A robot's 1.9 kg battery, 108 mm long, 140 mm wide and 85 mm high, has to lie clear of a hull floor that can get wet, and to stay put lengthwise when the machine brakes. From the pack's centre, two steel tubes cross the hull at 65 mm before and behind it, each 20 mm wide with its flat top 20 mm above the floor, and each takes 4 mm blind rivets at 59 mm either side; foam 4.5 mm thick goes between battery and part. A landing doubles the pack's weight to about 37 N, a separate strap holds it down, and 100 are needed a year.

The tubes already stand 20 mm above the floor, so a flat plate across them keeps the pack dry without feet of its own. I use 2 mm 5052 aluminium. At mid-span 37 N gives 37 x 130 / 4 / (140 x 2² / 6) = 13 MPa.

The plate is 146 x 140 mm, so its corners reach 8 mm past the rivets and rest on the tubes. Between the corners, two lips are bent up, 20 mm high and 90 mm wide. They stand 117 mm apart inside: the 108 mm pack and foam at both ends.

Reliefs 3 mm wide beside each lip let it bend while the corners stay flat. Blank, reliefs and four 4.1 mm rivet holes are one laser cut, followed by two bends. It is powder coated with the rivet holes plugged.

The model, in CadQuery:

```python
"""Battery tray. Its corners rest on two cross tubes, and its lips keep the pack lengthwise. Origin: its underside."""

import cadquery as cq

SHEET = 2
ROAD_X = [132 + 130 * k for k in range(3)]
BATTERY_X, BATTERY = (ROAD_X[1] + ROAD_X[2]) / 2, (108, 140, 85)
LINER_T = 4.5
TRAY_SPAN, TRAY_LIP_W, TRAY_LIP_H, TRAY_RELIEF = BATTERY[0] + 2 * LINER_T, 90, 20, 3
RIVET_X, RIVET_Y, RIVET_D, RIVET_HOLE = ROAD_X[2] - BATTERY_X, 59, 4, 4.1
TRAY_L, TRAY_W = 2 * (RIVET_X + 2 * RIVET_D), BATTERY[1]


def trough(length, height, radius, z=0):
    """Block as wide as the lips, with its lower lengthwise edges rounded."""
    return (
        cq.Workplane("XY", origin=(0, 0, z))
        .box(length, TRAY_LIP_W, height, centered=(True, True, False))
        .edges("|Y and <Z")
        .fillet(radius)
    )


# reliefs beside the lips
reliefs = (
    cq.Workplane("XY")
    .rarray(TRAY_L, 1, 2, 1)
    .rect(TRAY_L - BATTERY[0], TRAY_LIP_W + 2 * TRAY_RELIEF)
    .extrude(SHEET)
    .edges("|Z")
    .fillet(1)
)

# bent sheet: inside radius SHEET, outside radius 2 * SHEET
lips = trough(TRAY_SPAN + 2 * SHEET, TRAY_LIP_H, 2 * SHEET).cut(trough(TRAY_SPAN, TRAY_LIP_H, SHEET, z=SHEET))

tray = (
    cq.Workplane("XY")
    .rect(TRAY_L, TRAY_W)
    .extrude(SHEET)
    .edges("|Z")
    .fillet(4)
    .cut(reliefs)
    .faces(">Z")
    .workplane(origin=(0, 0, 0))
    .rect(2 * RIVET_X, 2 * RIVET_Y, forConstruction=True)
    .vertices()
    .hole(RIVET_HOLE)
    .union(lips)
)

result = tray
```
